In a robot's wrist, three equal spur gears in a row pass the drive for the tool's rotation sideways by 132 mm, at one to one; this is the gear at each end of the row, 800 a year. Each sits on a 15 mm shaft with a 5 mm key, held by an 18 mm end washer, and meshes with the idler 66 mm away. The row runs in a channel 76 mm wide and 19 mm high, packed with grease. Torque reaches 36 N m and speed 2,970 rpm, both ways, and play at the teeth shows up at the tool.

A 66 mm centre distance with equal gears gives module 2 and 33 teeth. The tips are then 70 mm across and clear the channel by 3 mm.

At 36 N m the tooth force is 36 / 0.033 = 1,090 N. Over a face of 14 mm that is 39 N per square millimetre of width times module, an easy load for carburised 16MnCr5. The blank is turned, hobbed and broached, then case-hardened. Hardening distorts the teeth, and they run at 10 m/s, so the flanks are ground afterwards. Each gear is thinned to give a mesh 0.10 mm of backlash.

There is no hub: a plain disc as thick as its teeth fits the low channel. The bore is ground 0.015 mm under the shaft for a light shrink fit, so the key does not work loose when the drive reverses.

The part in build123d (millimetres):

```python
"""Twist gear."""

import math
from collections import namedtuple
from build123d import *

X = Vector(1, 0, 0)
Y = Vector(0, 1, 0)
FOREARM_LENGTH = 1250
PITCH = {3: 0.5, 4: 0.7, 5: 0.8, 6: 1, 8: 1.25, 10: 1.5, 12: 1.75, 16: 2}
CUP_FIT = 0.02
LIGHT_FIT = 0.01
GEAR_FIT = {15: 0.015, 30: 0.025, 45: 0.03}  # by shaft: holds the peak torque, and goes on at 140 C, under the temper of the teeth
BACKLASH = 0.05  # of a mesh, in modules; each of its gears is thinned by half of it
Key = namedtuple("Key", "width height sunk length")
KEYS = {15: Key(5, 5, 3, 16), 22: Key(6, 6, 3.5, 28), 30: Key(6, 4, 2.5, 18), 35: Key(10, 8, 5, 56), 45: Key(6, 4, 2.5, 18), 50: Key(6, 4, 2.5, 56)}  # DIN 6885, by shaft
Bearing = namedtuple("Bearing", "bore d width")
HK4012 = Bearing(40, 47, 12)
THRUST = Bearing(15, 28, 4)
SHIM = Bearing(15.1, 26, 1)
Gear = namedtuple("Gear", "module teeth width bore hub_d length journal", defaults=[0])
ROLL_WHEEL = Gear(2, 100, 14, 45, 64, 33)
TWIST_GEAR, IDLER = Gear(2, 33, 14, 15, 0, 14), Gear(2, 33, 14, 32, 0, 14)
SMALL_MITRE = Gear(2, 22, 9, 15, 26, 38)
Shaft = namedtuple("Shaft", "d bore stock start end keys")
BEND_SHAFT = Shaft(30, 20, 30 + LIGHT_FIT, 212, FOREARM_LENGTH - SMALL_MITRE.length - SHIM.width - THRUST.width, ((224, KEYS[30]), (1196, KEYS[30])))  # its shafting is ordered ground to k5
WHEEL_NOSE, WHEEL_RECESS = Bearing(45, 53, 2), Bearing(46, 62, 6)  # the roll wheel bears on its bearing's inner ring, and its circlip lies sunk


def facing(out, at=(0, 0, 0), turned=0):
    """The plane through a point that looks along out, turned about it."""
    plane = Plane(at, Y if abs(out.X) > 0.8 else X, out)
    return Plane(plane.location * Rot(0, 0, turned))


def polar(radius, angle):
    return radius * math.cos(math.radians(angle)), radius * math.sin(math.radians(angle))


def outline(corners, plane=Plane.XY):
    """A closed sketch through corners (x, y) or (x, y, radius)."""
    with BuildSketch(plane) as sketch:
        Polygon(*[c[:2] for c in corners], align=None)
        for c in corners:
            if len(c) > 2:
                fillet(sketch.vertices().sort_by_distance((*c[:2], 0))[0], c[2])
    return sketch.sketch


def turn(profile, plane=Plane.XY, mode=Mode.ADD):
    """Revolves a profile of (radius, height) about the plane's normal."""
    revolve(outline(profile, Plane(plane.origin, plane.x_dir, -plane.y_dir)), Axis(plane.origin, plane.z_dir), mode=mode)


def rod(d, start, end, plane=Plane.XY, mode=Mode.ADD):
    turn([(0, start), (d / 2, start), (d / 2, end), (0, end)], plane, mode)


Seat = namedtuple("Seat", "plane d depth lead", defaults=[1])


def drill_size(holes):
    if holes.kind in ("tapped", "threaded"):
        return round(holes.d - PITCH[holes.d] + 0.01, 1)
    return holes.d - 0.2 if holes.kind in ("reamed", "fitted") else holes.d


def drill_depth(holes):
    """How deep the full diameter of the drill goes under a blind thread or a reamed hole."""
    return holes.depth + (3 * PITCH[holes.d] if holes.kind == "tapped" else 0.5)


def machine(*features):
    for f in features:
        with BuildPart(mode=Mode.PRIVATE) as cutter:
            r = f.d / 2
            if isinstance(f, Seat):
                turn([(0, 0), *([(r + f.lead, 0)] if f.lead else []), (r, -f.lead), (r, -f.depth), (0, -f.depth)])
            elif f.kind in ("tapped", "reamed"):
                core, deep = drill_size(f) / 2, drill_depth(f)
                above = 1 if f.kind == "reamed" else 0
                turn([(0, above), (r, above), (r, -f.depth), (core, -f.depth), (core, -deep), (0, -deep - 0.6 * core)])
            elif f.kind == "drilled":
                turn([(0, 0), (r, 0), (r, -f.depth), (0, -f.depth - 0.6 * r)])
            else:
                rod(f.d, -f.depth, 0)
        with Locations(*([f.plane] if isinstance(f, Seat) else [facing(f.out, p) for p in f.points])):
            add(cutter.part, mode=Mode.SUBTRACT)


def pitch_r(gear):
    return gear.module * gear.teeth / 2


Round = namedtuple("Round", "outside inside")


def turned(shape, *holes, plane=Plane.XY):
    with BuildPart() as piece:
        turn(shape.outside + shape.inside[::-1], plane)
        machine(*holes)
    return piece.part


KEYED_LENGTH, PINION_RECESS = 40, 30


def gap_sketch(module, teeth, plane):
    """The gap between two involute teeth of 20 degrees."""
    pitch, pressure = module * teeth / 2, math.radians(20)
    base, root, tip = pitch * math.cos(pressure), pitch - 1.25 * module, pitch + 1.1 * module

    def flank(radius):
        roll = math.acos(min(base / radius, 1))
        return polar(radius, math.degrees((math.pi + BACKLASH) * module / 2 / (2 * pitch) + math.tan(roll) - roll - math.tan(pressure) + pressure))

    start = max(base, root + 0.3 * module)
    upper = [flank(start + (tip - start) * k / 2) for k in range(3)]
    lower = [(x, -y) for x, y in upper]
    foot = upper[0][1] - 0.18 * module
    with BuildSketch(plane) as gap:
        with BuildLine():
            ThreePointArc(*upper)
            ThreePointArc(*lower)
            Line(upper[2], lower[2])
            Polyline(upper[0], (root, foot), (root, -foot), lower[0])
        make_face()
    return gap.sketch


def cut_teeth(gear, top):
    gap = extrude(gap_sketch(gear.module, gear.teeth, Plane.XY.offset(top)), -gear.width, mode=Mode.PRIVATE)
    with PolarLocations(0, gear.teeth):
        add(gap, mode=Mode.SUBTRACT)


def keyway_reach(shaft_d):
    key = KEYS[shaft_d]
    return shaft_d / 2 + key.height - key.sunk + 0.3


def cut_keyway(shaft_d, start, end):
    with Locations((0, 0, start)):
        Box(keyway_reach(shaft_d), KEYS[shaft_d].width, end - start, align=(Align.MIN, Align.CENTER, Align.MIN), mode=Mode.SUBTRACT)


def bore_of(gear):
    """Motor pinions slide on, the idler takes a needle cup, and the other gears have a light shrink fit."""
    return (BEND_SHAFT.stock if gear.bore == BEND_SHAFT.d else gear.bore) - (CUP_FIT if gear is IDLER else GEAR_FIT.get(gear.bore, 0))


def gear_blank(gear, stock=0.0):
    """With stock for the wheel in the bore and on the journal."""
    tip, hub, b, top = pitch_r(gear) + gear.module, gear.hub_d / 2, bore_of(gear) / 2 - stock, gear.length
    low, end, journal = top - gear.width, top + gear.journal, HK4012.bore / 2 + stock
    outside = [*([(hub - 1, 0), (hub, 1), (hub, low)] if hub else []), (tip - 0.5, low), (tip, low + 0.5), (tip, top - 0.5), (tip - 0.5, top)]
    recess = [(b, top - 0.5), (b + 0.5, top)]
    if gear.journal:
        outside += [(journal, top, 0.5), (journal, end - 1.5), (journal - 0.8, end)]
        recess = [(b, KEYED_LENGTH), (PINION_RECESS / 2, KEYED_LENGTH), (PINION_RECESS / 2, end)]
    if gear is ROLL_WHEEL:  # only the hub grips, clear of the needle cup in the shaft's end
        outside[:2] = [(WHEEL_NOSE.d / 2, 0), (WHEEL_NOSE.d / 2, WHEEL_NOSE.width), (hub - 1, WHEEL_NOSE.width), (hub, WHEEL_NOSE.width + 1)]
        recess = [(b, low), (WHEEL_RECESS.bore / 2, low), *((d / 2, top - WHEEL_RECESS.width) for d in WHEEL_RECESS[:2]), (WHEEL_RECESS.d / 2, top)]
    return Round(outside, [(b + 0.5, 0), (b, 0.5), *recess])


gear = TWIST_GEAR

with BuildPart() as wheel:
    add(turned(gear_blank(gear)))
    cut_teeth(gear, gear.length)
    if gear.bore in KEYS:
        cut_keyway(gear.bore, 0, gear.length)

result = wheel.part
```
